On two of our marking machines the striker has to hang 15 mm lower than its holder allows. Design the piece that goes between. It must fit the joint as it stands, at both ends.

Above is the holder: a post 22 × 20 mm with a 14 mm recess, 4.5 deep, in its end, and two M2.5 threads in each 22 mm-apart side, 11 apart, 3.5 mm up.

Below is the striker: a pilot of 13.95 mm, 4 high, between two lugs 22.1 mm apart inside and 7 high. Each lug has two clearance holes, 11 apart, 3.5 mm up.

The striker weighs 0.2 kg. Held sideways and accelerated it pulls with 3 N, about 17 mm below the joint, and each blow pushes it upward with up to 60 N. It may get warm. 800 a year.

The lower end copies the holder's post and the upper end copies the striker's seat, so neither neighbour changes. The lower end is 22 × 20 mm with the recess and side threads. The upper end has the pilot and two lugs.

The lugs must stand outside the 22 mm post above, so the piece has to widen. The striker's own lugs reach 7 mm up the lower end, so I keep that straight to 7.5 mm. Then it flares to 27 mm by 13.5 mm, which gives lugs about 2.5 mm thick.

It is milled from aluminium: the outline from the side in one pass, then pilot and recess from the ends. Light metal suits a piece that rides on the moving axis.

The blow's 60 N goes face to face and not through the screws. The side pull makes 3 × 32 = 96 N mm at the upper joint, or 4.4 N on each pair of screws across 22 mm.

The part in CadQuery (millimetres):

```python
"""Striker extension."""

import cadquery as cq

CLEAR = {2: 2.4, 2.5: 2.9, 3: 3.4, 4: 4.5, 5: 5.5, 6: 6.6, 8: 9}  # ISO 273 clearance holes
LEAD_IN = 0.4
FIT = 0.05  # comes off a shaft that slides or is pushed in by hand
BODY_W = 27
POST = (22, 20)
SPIGOT_D = 14
SPIGOT_H = 4
LUG_H = 7
LUG_SCREWS = 11
LUG_SCREW_Z = 3.5
EXTENSION_H, EXTENSION_FLARE = 15, (7.5, 13.5)


def drilled(x, z, d, depth):
    """A pair of screw holes in from x, and the same on the other side."""
    holes = (
        cq.Workplane("YZ", origin=(x, 0, z))
        .rarray(LUG_SCREWS, 1, 2, 1)
        .circle(d / 2)
        .extrude(-depth)
    )
    return holes.mirror("YZ", union=True)


# The body, with the lugs for the post above
inside = POST[0] / 2 + FIT
half = [
    (POST[0] / 2, 0),
    (POST[0] / 2, EXTENSION_FLARE[0]),
    (BODY_W / 2, EXTENSION_FLARE[1]),
    (BODY_W / 2, EXTENSION_H + LUG_H),
    (inside, EXTENSION_H + LUG_H),
    (inside, EXTENSION_H),
]
extension = (
    cq.Workplane("XZ")
    .polyline(half + [(-u, v) for u, v in reversed(half)])
    .close()
    .extrude(POST[1] / 2, both=True)
)

# Pilot for the post above
pilot = (
    cq.Workplane("XY", origin=(0, 0, EXTENSION_H))
    .circle((SPIGOT_D - FIT) / 2)
    .extrude(SPIGOT_H)
    .faces(">Z")
    .chamfer(LEAD_IN)
)
extension = extension.union(pilot)

# The foot of a post at z = 0: the pilot's recess and the lugs' threads
recess = cq.Workplane("XY").circle(SPIGOT_D / 2).extrude(SPIGOT_H + 0.5)
extension = extension.cut(recess).faces("<Z").edges("%CIRCLE").chamfer(LEAD_IN)
extension = extension.cut(drilled(POST[0] / 2, LUG_SCREW_Z, 2.5, 8.5))

# Clearance holes through the lugs
extension = extension.cut(
    drilled(BODY_W / 2, EXTENSION_H + LUG_SCREW_Z, CLEAR[2.5], BODY_W / 2 - inside)
)

result = extension
```
